This is the rear wall of a toy forklift. It holds two chassis plates and two body sides at their distance and lets a water hose out. Heights are from the table, widths from the vehicle's middle.

- Chassis plates: inner faces at ±28.5 mm, 2.5 mm thick. Each has a slot for a tab 9 mm high, centred at 37.5. Above 45 mm they end in front of this wall.
- Body sides: inner faces at ±34 mm, 2.5 mm thick, reaching up to 74.5. Each has a slot for a tab 15 mm high, centred at 60.5.
- The outer faces of all four plates should stay smooth here.
- Hose: 4.8 mm outside diameter, leaving rearward on the middle line at 48 mm. It is threaded through without its end fitting.
- A child may push the truck from behind with 20 N.
- It is put together by hand; make 20,000 a year.

Two pairs of plates at two widths call for a stepped outline. Below 45 mm the wall is 57 mm wide and fits between the chassis plates. Above that it widens to 68 mm and fits between the body sides, behind the chassis plates' ends. It runs from 29 to 73 mm, just below the sides' upper edge.

Die-cut 2.5 mm card does this in one flat piece. The four tabs end flush with the plates' outer faces. Together they have 2 x (9 + 15) x 2.5 = 120 mm² of section, so a 20 N push shears them with under 0.2 N/mm².

The hose hole is 7 mm, which gives a 4.8 mm hose room to slide and to leave at a slant. It needn't be larger, since the hose passes without its fitting.

The part in FreeCAD (millimetres):

```python
"""Tail plate, drawn flat: x is the height from the table, y the distance from the vehicle's middle."""

import FreeCAD as App
import Part
from FreeCAD import Vector

T = 2.5  # printed paperboard
LEAD_IN = 0.3  # lead-in on the corners of a flush tab
FRAME_W, FRAME_STEP, FRAME_END_TABS = 29.75, 45, [(37.5, 9)]
TAIL_BOTTOM = 29
TAIL_TOP = 73
TAIL_TABS = [(60.5, 15)]
TUBE_HOLE = (48, 7)
BODY_W = 35.25


def both_sides(corners):
    """The corners, and their mirror image in the x axis."""
    return [*corners, *[(x, -y) for x, y in reversed(corners)]]


def tabs(w, places):
    """The corners of flush tabs through the side plate at w."""
    inner, outer = w - T / 2, w + T / 2
    corners = []
    for along, length in places:
        start, end = along - length / 2, along + length / 2
        corners += [(start, inner), (start, outer), (end, outer), (end, inner)]
    return corners


frame, body = FRAME_W - T / 2, BODY_W - T / 2
outline = both_sides([
    (TAIL_BOTTOM, frame),
    *tabs(FRAME_W, FRAME_END_TABS),
    (FRAME_STEP, frame),
    (FRAME_STEP, body),
    *tabs(BODY_W, TAIL_TABS),
    (TAIL_TOP, body),
])
points = [Vector(x, y, -T / 2) for x, y in outline]
tail = Part.Face(Part.makePolygon(points + points[:1])).extrude(Vector(0, 0, T))

# The upright edges at the outer corners of the tabs
tab_edges = [
    e for e in tail.Edges
    if abs(e.CenterOfMass.z) < 1e-4
    and any(abs(abs(e.CenterOfMass.y) - (w + T / 2)) < 1e-4 for w in (FRAME_W, BODY_W))
]
tail = tail.makeFillet(LEAD_IN, tab_edges)

tail = tail.cut(Part.makeCylinder(TUBE_HOLE[1] / 2, T + 2, Vector(TUBE_HOLE[0], 0, -T / 2 - 1)))

result = tail
Part.show(result)
```
